The electrics of a tracked sprayer sit in a sheet-steel box at its nose. The box has a back wall, two cheeks and narrow front flanges, but it is open above, below and in front. Close the lower part against mud and stones.

Measure from the rear face of the back wall, the centre line and the lower edge of the walls.

- Front flanges: front face at 76 mm; cheeks at 280 mm to each side.
- M8 nuts behind the flanges: 264 mm to each side, at heights of 25 and 77 mm.
- Two motor drivers inside reach up to 85 mm, with cable entries to 91 mm.
- A charging socket begins at 108 mm and must stay free, like all the units above it.

Water that gets in must get out. 300 a year.

Floor and front wall are one L-shaped sheet, so there is no seam at the corner that stones hit. It is 1.5 mm DC01, laser-cut, folded once and powder-coated.

The sheet is 560 mm wide, as wide as the box. The front wall lies on the flanges and rises to 105 mm. That hides the drivers and their cable entries, and leaves the charging socket 3 mm above the edge.

The floor is 77.5 mm deep and reaches back to the rear face of the back wall. Its upper face lies 1.5 mm below the walls' lower edges. Water runs out through that gap along three sides, so no drain holes are needed.

Four 9 mm holes match the M8 nuts. All bolts go in from the front, and the apron comes off alone when a driver has to be changed.

The model, in CadQuery:

```python
"""Box apron. Floor and low front wall of the box.

The origin is the machine's, with x forward and z up: the rear face of the box's back wall
lies at x = 682, the lower edge of its walls at z = 300."""

import cadquery as cq

TUBE = (30, 30, 2)
HALF = TUBE[0] / 2
FRONT_TUBE_X = 667
SHEET_T = 1.5
BOX_REAR = FRONT_TUBE_X + HALF
BOX_FRONT = 758
BOX_HALF = 280
BOX_Z0 = 300
APRON_Z1 = 405
APRON_BOLT_Y = 264
APRON_BOLT_ZS = (325, 377, 525)
CLEAR = {3: 3.2, 5: 5.5, 6: 6.6, 8: 9, 10: 11, 12: 13}  # clearance holes

front, floor = BOX_FRONT + SHEET_T, BOX_Z0 - 2 * SHEET_T
inner_r, outer_r = SHEET_T, 2 * SHEET_T

apron = (
    cq.Workplane("XZ")
    .moveTo(BOX_REAR, floor)
    .lineTo(front - outer_r, floor)
    .tangentArcPoint((front, floor + outer_r), relative=False)
    .lineTo(front, APRON_Z1)
    .lineTo(BOX_FRONT, APRON_Z1)
    .lineTo(BOX_FRONT, floor + SHEET_T + inner_r)
    .tangentArcPoint((BOX_FRONT - inner_r, floor + SHEET_T), relative=False)
    .lineTo(BOX_REAR, floor + SHEET_T)
    .close()
    .extrude(BOX_HALF, both=True)
)

bolt_holes = (
    cq.Workplane("YZ", origin=(BOX_FRONT, 0, 0))
    .pushPoints([(s * APRON_BOLT_Y, z) for s in (-1, 1) for z in APRON_BOLT_ZS if z < APRON_Z1])
    .circle(CLEAR[8] / 2)
    .extrude(SHEET_T)
)

result = apron.cut(bolt_holes)
```
